Please close the lower end of a robot's upright axis. The housing is a channel, 102 mm wide and 49.5 mm deep, open to the front. Measure x from its middle, y forward from its rear face and z from its lower end.

Its 7.5 mm rear wall has M4 threads at x ±12 and ±42, y 3.75, and two 4 mm dowels at x ±20, y 3.75, which stand 4 mm proud. A ball screw comes down at y 28.5 and ends in a 6 × 13 × 5 mm bearing, which lies from z −0.5 to −5.5. The bearing is fixed on the screw and must be free to shift 0.5 mm either way, since the screw is held at its top.

Two urethane buffers, 16 mm across with 6 mm M4 studs, stand at z 0, x ±39.5, y 27. If the slide overruns, they press down with about 1,200 N together. A front cover needs M3 threads at x ±18, z −4. A screw presenter passes 42 mm below z 0. 600 a year.

The plate guides the screw's free end and takes the buffers' blow. It is milled from 6061-T6, 102 × 49.5 × 8 mm, and anodised.

The bearing sets the thickness: its seat takes 6 mm, and the floor below it 2 mm. The blow alone would allow a thinner plate. 1,200 N acts 23.25 mm ahead of the screw line, where 74 mm of width remain between the holes: 1,200 × 23.25 / (74 × 8² / 6) = 35 MPa, and 6061-T6 yields at about 240 MPa or more. Pivoting about its rear edge, the plate pulls each of the four M4 screws with 1,200 × 27 / 3.75 / 4 = 2,160 N.

The 13 mm bearing seat is 6 mm deep for a 5 mm bearing, which gives 0.5 mm each way. A 10.5 mm hole goes on through the remaining 2 mm.

One dowel enters a round hole. The other enters a slot that points to it, so the pair locates without jamming. The buffers' threads go right through. The cover's threads lie in the middle of the front edge, with 2.5 mm of metal above and below.

CAD program (OpenSCAD, mm):

```openscad
// Z bottom plate. The origin is on its underside, below the middle of the housing's rear face; y points to the rear, so the brief's y is -y here, and the brief's z 0 is z = 8.

$fn = 96;
eps = 0.01;

PITCH_M3 = 0.5;  // ISO metric coarse
CLEARANCE_M4 = 4.5;  // ISO 273 medium
DOWEL_FIT = 0.02;  // an m6 dowel's hole is reamed so much under size where it is pressed in, and over size where it slips in
DOWEL_SLOT = [2, 0.05];  // the slot for a second dowel is so much longer and wider than it
PIN_D = 4;
LEAD_IN = 0.5;
HEAD_HALF = 51;
HEAD_FRONT = -49.5;
Z_BOTTOM = 8;
Z_BACK = -7.5;
Z_END_SCREWS = [for (x = [-42, -12, 12, 42]) [x, Z_BACK / 2]];
Z_PINS = [for (x = [-20, 20]) [x, Z_BACK / 2]];
Z_BUFFERS = [for (s = [-1, 1]) [s * 39.5, -27]];
Z_SCREW_Y = -28.5;
BEARING_686 = [6, 13, 5];
BEARING_FLOAT = 0.5;
Z_COVER_SCREWS = [for (x = [-18, 18]) [x, Z_BOTTOM / 2]];

// A hole through the plate at each plan point.
module drilled(points, d) {
    for (p = points)
        translate([p[0], p[1], -eps])
            cylinder(d = d, h = Z_BOTTOM + 2 * eps);
}

// An H7 seat with a lead-in, down from the origin.
module bored(d, depth) {
    translate([0, 0, -depth])
        cylinder(d = d, h = depth + eps);
    translate([0, 0, -LEAD_IN])
        cylinder(d1 = d, d2 = d + 2 * (LEAD_IN + eps), h = LEAD_IN + eps);
}

// A blind thread, down from the origin; it has two pitches of its core hole beyond it.
module tapped(m, depth, pitch) {
    translate([0, 0, -depth])
        cylinder(d = m, h = depth + eps);
    translate([0, 0, -depth - 2 * pitch])
        cylinder(d = m - pitch, h = depth + 2 * pitch);
}

// For two dowels that slip in: a round hole, and a slot that points to it.
module located(points, d) {
    drilled([points[0]], d + DOWEL_FIT);
    travel = DOWEL_SLOT[0] - DOWEL_SLOT[1];
    hull()
        drilled([for (s = [-1, 1]) points[1] + [s * travel / 2, 0]], d + DOWEL_SLOT[1]);
}

difference() {
    translate([-HEAD_HALF, HEAD_FRONT, 0])
        cube([2 * HEAD_HALF, -HEAD_FRONT, Z_BOTTOM]);

    // the floating bearing
    translate([0, Z_SCREW_Y, Z_BOTTOM])
        bored(BEARING_686[1], BEARING_686[2] + 2 * BEARING_FLOAT);
    drilled([[0, Z_SCREW_Y]], 10.5);

    drilled(Z_END_SCREWS, CLEARANCE_M4);
    located(Z_PINS, PIN_D);
    drilled(Z_BUFFERS, 4);

    for (p = Z_COVER_SCREWS)
        translate([p[0], HEAD_FRONT, p[1]])
            rotate([90, 0, 0])
                tapped(3, 7.5, PITCH_M3);
}
```
